A servo rotor's core is built from 150 of these sheets in a 52.5 mm stack, which makes 1.2 million a year. The core slides on a 22.06 mm shaft seat with a keyway 4 mm wide and 1.5 mm deep, is glued there, and passes on 7.2 Nm. It carries eight poles of flat-bottomed magnets, 12.8 mm wide and 3.5 mm thick, under a 0.2 mm band, in a 42 mm stator bore with 0.4 mm of running gap. The front and rear halves of the stack must stand 7.5° apart to cancel cogging. Inertia should be low, and the magnets' flux, which ripples as the stator's teeth pass, must find enough iron.

Working inward from the bore, 21 − 0.4 − 0.2 − 3.5 puts the magnet seats 16.9 mm from the centre. The sheet is 0.35 mm M270-35A, thin enough to keep the eddy losses from that ripple low, and stamping is the only sensible process at 1.2 million a year.

The key tab lies 3.75° off a pole. Half the sheets are stacked turned over, which doubles that to the 7.5° offset, so one die makes both halves.

Small nibs, 0.7 mm high, part the seats and place the magnets for gluing.

Flux passes from pole to pole between the magnets' middles, so the iron under each middle does little. A window there lowers the inertia. What is left round the shaft is a 0.7 mm ring and eight 0.7 mm spokes. The glue round the shaft shares the load among all eight, so at peak torque a spoke sees 7,200/12.5/8 = 72 N over its 52.5 mm length: about 2 MPa in shear, and 72 × 0.75/4.3 = 13 MPa in bending.

CAD program (build123d, mm):

```python
"""Rotor lamination."""

import math
from build123d import *

LAMINATION_T = 0.35
POLES, CORE_FLAT, SKEW = 8, 16.9, 7.5
MAGNET_W = 12.8
MAGNET_PLAY = 0.08
NIB_H = 0.7
CORE_SEAT_D = 22
CORE_PLAY = 0.1
SPOKE_FROM, SPOKE_TO, SPOKE_ARC, LIGHTENING_FLOOR, LIGHTENING_TIP_R = 11.8, 13.3, 3.4, 12.2, 1.9  # under each magnet's middle, where no flux runs, the core is open
KEY_W, KEY_DEPTH, KEY_PLAY = 4, 1.5, 0.05


def polar(radius, angle):
    return radius * math.cos(math.radians(angle)), radius * math.sin(math.radians(angle))


def turned(corners, angle):
    """Corners (x, y, ...) turned about the axis."""
    c, s = polar(1, angle)
    return [(x * c - y * s, x * s + y * c, *rest) for x, y, *rest in corners]


def around(corners, count):
    """The corners of one sector, repeated all round."""
    return [corner for k in range(count) for corner in turned(corners, 360 * k / count)]


def both_sides(corners):
    """Corners above the X axis, led in by their mirror image."""
    return [(x, -y, *rest) for x, y, *rest in reversed(corners)] + list(corners)


def flanked(tip, corners):
    """A tip between these corners above the X axis and their mirror image."""
    return [*both_sides(corners)[:len(corners)], *tip, *corners]


POLE_ANGLES = [360 * k / POLES for k in range(POLES)]
CORE_OUTLINE = around(both_sides([(CORE_FLAT, MAGNET_W / 2 + MAGNET_PLAY, 0), (CORE_FLAT + NIB_H, MAGNET_W / 2 + MAGNET_PLAY, 0.2)]), POLES)
LIGHTENING_OUTLINE = [(LIGHTENING_FLOOR, 0, CORE_SEAT_D / 2),
                      *flanked([(CORE_FLAT, 0, LIGHTENING_TIP_R)], [(*polar(radius, (360 / POLES - SPOKE_ARC) / 2), 0.5) for radius in (SPOKE_TO, SPOKE_FROM)])]


def rounded(corners, z=0):
    """A sketch at height z through corners (x, y, radius)."""
    with BuildSketch(Plane.XY.offset(z)) as sketch:
        with BuildLine():
            FilletPolyline([corner[:2] for corner in corners], radius=[corner[2] for corner in corners], close=True)
        make_face()
    return sketch.sketch


def core_bore():
    """The rotor lamination's bore, as corners. Its key tab lies half the skew off a pole, so that a stack turned over gives the whole skew."""
    radius, half, tip = (CORE_SEAT_D + CORE_PLAY) / 2, (KEY_W - KEY_PLAY) / 2, CORE_SEAT_D / 2 - KEY_DEPTH + 2 * KEY_PLAY
    root = math.degrees(math.asin(half / radius))
    step = (180 - root) / 4
    arc = [(*polar(radius / math.cos(math.radians(step / 2)), root + (k + 0.5) * step), radius - 0.05) for k in range(4)]
    return turned(both_sides([(tip, half, 0.3), (*polar(radius, root), 0), *arc]), -SKEW / 2)


with BuildPart() as lamination:
    extrude(rounded(CORE_OUTLINE), amount=LAMINATION_T)
    extrude(rounded(core_bore()), amount=LAMINATION_T, mode=Mode.SUBTRACT)
    for angle in POLE_ANGLES:
        extrude(rounded(turned(LIGHTENING_OUTLINE, angle)), amount=LAMINATION_T, dir=(0, 0, 1), mode=Mode.SUBTRACT)

result = lamination.part
```
